Between the battery hatch and the floor of a robotic mower, a seal has to keep out a hose's jet and still work after the owner has opened the hatch. Floor and hatch have facing grooves 4.4 mm wide, 0.8 and 1 mm deep, round a rectangle of 59.4 x 156.4 mm over the grooves' outer edges, with corners of 8.2 mm; the plates touch when closed. The hatch is a 3 mm plastic plate whose screws leave one long side free over about 200 mm, so expect it to bow by 0.5 mm there. Yearly need: 100,000.

The closed grooves leave 1.8 mm of height, and 2.3 mm where the hatch bows. A firm rubber ring that filled 2.3 mm would push the thin hatch further out. Soft foam follows it instead. It must have closed cells: open ones, squeezed so lightly, would let the water through.

At 3 mm thick, the foam is squeezed by 1.2/3 = 40% near the screws and still by 0.7/3 = 23% at the middle of the free side. A 2 mm gasket would lose contact there.

The ring is 3.6 mm wide in the 4.4 mm groove. The 0.4 mm on each side lets it drop in without stretching and gives the squeezed foam somewhere to go. Its outline is 58.6 x 155.6 mm with 7.8 mm corners.

A flat ring of constant thickness needs no mould: a steel-rule die cuts it from sheet. It is the same on both faces, so it can't be laid in upside down.

The model, in CadQuery:

```python
"""Hatch gasket, drawn free, with its lower face at z = 0.

x runs forward from the mower's front axle, so the middle of the ring, and of the grooves, lies at x = -218, y = 0.
"""

import cadquery as cq

BATTERY_X = -220

HATCH_SEAL = (BATTERY_X + 2, 0, 58.6, 155.6, 7.8)   # middle, plan and corner of its gasket
GASKET_W = 3.6
HATCH_GASKET_T = 3
x, y, length, width, r = HATCH_SEAL
thick = HATCH_GASKET_T

opening = (
    cq.Workplane("XY", origin=(x, y, 0))
    .rect(length - 2 * GASKET_W, width - 2 * GASKET_W)
    .extrude(thick)
    .edges("|Z")
    .fillet(r - GASKET_W)
)

gasket = (
    cq.Workplane("XY", origin=(x, y, 0))
    .rect(length, width)
    .extrude(thick)
    .edges("|Z")
    .fillet(r)
    .cut(opening)
)

result = gasket
```
